Closes the hull behind a sliding front axle, and anchors its clamp screws. Datum: the axle's middle position on the inner face of the hull's aluminium side; x aft, y up, in mm.

- The hull's side has a slot for a 64 mm round carrier that slides from x -12 to +11.
- The carrier reaches 9 into the hull, and the axle's end 14.
- Two M8 clamp screws at (0, ±42) enter up to 13 beyond the inner face.
- The nose's sloping floor bounds the room below: y = -79 - x.
- Load: 650 N upward on the wheel, 67 outside the hull; three times that off a kerb.
- Water and mud outside; the hull must stay dry.
- The same piece should serve the left and right sides.
- 80 a year, two to a robot.

A sliding axle needs a long slot in the hull, so something must shut it from inside and still leave room to slide. I mill a closed cup from 6061-T6, which welds to the aluminium side. It is 20 mm deep with a 4 mm floor. The 16 mm pocket clears the axle's end by 2 mm.

The clamp screws go into blind M8 holes, drilled 17 mm deep at full width and threaded for 14, which is 1 mm more than the screws need. The drill's point goes 2 mm deeper and leaves 1 mm of metal behind it, so no water follows the thread. The holes must not be drilled deeper to gain thread. Off a kerb the wheel's moment is 3 × 650 N × 67 mm = 131 N m. Over screws 84 mm apart that is about 1.6 kN on one of them.

The outline is a rectangle with its corners cut away. A square lower front corner, at (-49, -52), would run into the sloping floor, which stands at y = -30 there. Top and bottom match, so one piece fits both sides.

CAD program (CadQuery, mm):

```python
"""Slider cup. Welded behind the front axle's slot: it keeps the hull tight, and holds the clamp screws' threads."""

import cadquery as cq

CARRIER_D = 64
TENSION_TRAVEL = (-12, 11)
SLIDER_SCREWS = [(0, -42), (0, 42)]
SLIDER_CUP, SLIDER_CUP_T, SLIDER_CUP_WALL = [(48, 16), (11, 52), (-12, 52), (-49, 16)], 20, 4
SLIDER_CUP_END_R, SLIDER_CUP_SIDE_R = 30, 12

slot_width = CARRIER_D + 0.4
slot_length = TENSION_TRAVEL[1] - TENSION_TRAVEL[0] + slot_width

cup = (
    cq.Workplane("XY")
    .polyline(SLIDER_CUP + [(x, -y) for x, y in SLIDER_CUP[::-1]])
    .close()
    .extrude(-SLIDER_CUP_T)
    .edges("|Z and (>Y or <Y)")
    .fillet(SLIDER_CUP_SIDE_R)
    .edges("|Z and (>X or <X)")
    .fillet(SLIDER_CUP_END_R)
)

# The tension slot
cup = (
    cup.pushPoints([(sum(TENSION_TRAVEL) / 2, 0)])
    .slot2D(slot_length, slot_width)
    .cutBlind(SLIDER_CUP_WALL - SLIDER_CUP_T)
)

# Tapped holes for the clamp screws
cup = cup.pushPoints(SLIDER_SCREWS).hole(8, SLIDER_CUP_T - 3)

result = cup
```
